Two motors and a circuit board must stay dry at 5 m in a pool. Their box is open below; design its cover. Datum: centre of the box's sealing face, y along the box, z up.

The box's flange is 116 × 284 mm with R8 corners; its walls inside it measure 90 × 256 mm outside. Eighteen screw holes for 3.5 mm thread-forming screws, 16 long, lie at x ±52.5, y 0, ±44, ±88 and ±132, and at x ±35, y ±136. The gasket is a moulded nitrile ring, 2.5 mm wide and 3 high, on a centreline of 91 × 258 mm with R9 corners. It should be squeezed by about a fifth.

A sachet of drying agent, 56 × 40 mm, lies on the cover at y −73 and must not wander. A guard below leaves 12.8 mm under the sealing face. Water presses with 49 kPa. Chlorinated water outside; 20,000 a year.

Water pressure pushes the cover onto the box with 0.049 × 91 × 258 = 1,150 N. That helps the seal, but a flat plate would bow inward. Glass-filled PP is stiff for a plastic and stands pool water; injection moulding gives ribs and groove in one piece.

The plate is 4.4 mm thick at its rim and 3.4 inside. Seven cross ribs and two long ones stand 6 mm down from it, so the whole is 10.4 mm deep and clears the guard. A strip with one cross rib, simply supported over 90 mm, sees about 38 MPa at the rib's edge. The screwed rim lowers that, but creep at full depth needs a soak test.

The groove is 2.4 mm deep, which squeezes the 3 mm gasket by 20%. It is 3.8 mm wide, so the rubber has room to spread, and the faces meet outside it. The eighteen holes are 3.9 mm clear, and the screws enter the box by 11.6 mm. A low wall frames the sachet.

The model, in CadQuery:

```python
"""Box cover. z is up; the sealing face, where the brief has its datum, lies here at z = 109."""

import math
import cadquery as cq

CLEAR = {2.9: 3.2, 3.5: 3.9, 4.2: 4.6}
BOX_Z = 109
BOX_X = 45
BOX_Y = 128.2
FLANGE_X = 58
FLANGE_Y = 142
BOX_SCREWS = [(sx * x, y) for sx in (-1, 1) for x, y in [(35, -136), *[(52.5, 44 * k) for k in range(-3, 4)], (35, 136)]]
GASKET_X, GASKET_Y, COVER = 45.5, 129, 4.4
SACHET, SACHET_Y = (56, 40, 12), -73


def slope(height, draft):
    return abs(height) * math.tan(math.radians(draft))


def outline(w, h, r=0, inset=0):
    """A rectangle moved inward, with its corners rounded where r is given."""
    sketch = cq.Sketch().rect(w - 2 * inset, h - 2 * inset)
    return sketch.vertices().fillet(r - inset) if r else sketch


def stack(w, h, r, *levels, x=0, y=0):
    """A drafted or chamfered body through levels (z, inset) of one outline."""
    sections = [outline(w, h, r, inset).moved(cq.Location((x, y, z))) for z, inset in levels]
    return cq.Workplane("XY").placeSketch(*sections).loft(ruled=True)


def block(w, h, r, root, tip, draft, x=0, y=0):
    """Has the outline at its tip and grows toward its root."""
    return stack(w, h, r, (root, -slope(tip - root, draft)), (tip, 0), x=x, y=y)


def gasket_ring(width, z0, z1):
    line = (2 * GASKET_X, 2 * GASKET_Y, 9)
    outer = stack(*line, (z0, -width / 2), (z1, -width / 2))
    return outer.cut(stack(*line, (z0, width / 2), (z1, width / 2)))


under = BOX_Z - COVER
cover = (
    stack(2 * FLANGE_X, 2 * FLANGE_Y, 8, (under, 0.1), (BOX_Z, 0))
    .cut(gasket_ring(3.8, BOX_Z - 2.4, BOX_Z))
    .cut(block(2 * BOX_X - 10, 2 * BOX_Y - 10, 5, BOX_Z + 1, BOX_Z - 1, 20))
)

sachet_wall = block(SACHET[0] + 3.4, SACHET[1] + 3.4, 4, BOX_Z - 1.2, BOX_Z + 5, 1, y=SACHET_Y).cut(
    block(SACHET[0], SACHET[1], 2.5, BOX_Z + 6, BOX_Z - 1.3, 1, y=SACHET_Y)
)
cover = cover.union(sachet_wall)

for y in (-GASKET_Y, *range(-88, 89, 44), GASKET_Y):
    cover = cover.union(block(2 * GASKET_X, 2, 0, under + 0.2, under - 6, 1.5, y=y))
for s in (-1, 1):
    cover = cover.union(block(2, 2 * GASKET_Y, 0, under + 0.2, under - 6, 1.5, x=s * 16))

screw_holes = (
    cq.Workplane("XY", origin=(0, 0, under))
    .pushPoints(BOX_SCREWS)
    .circle(CLEAR[3.5] / 2)
    .extrude(COVER)
)
cover = cover.cut(screw_holes)

result = cover
```
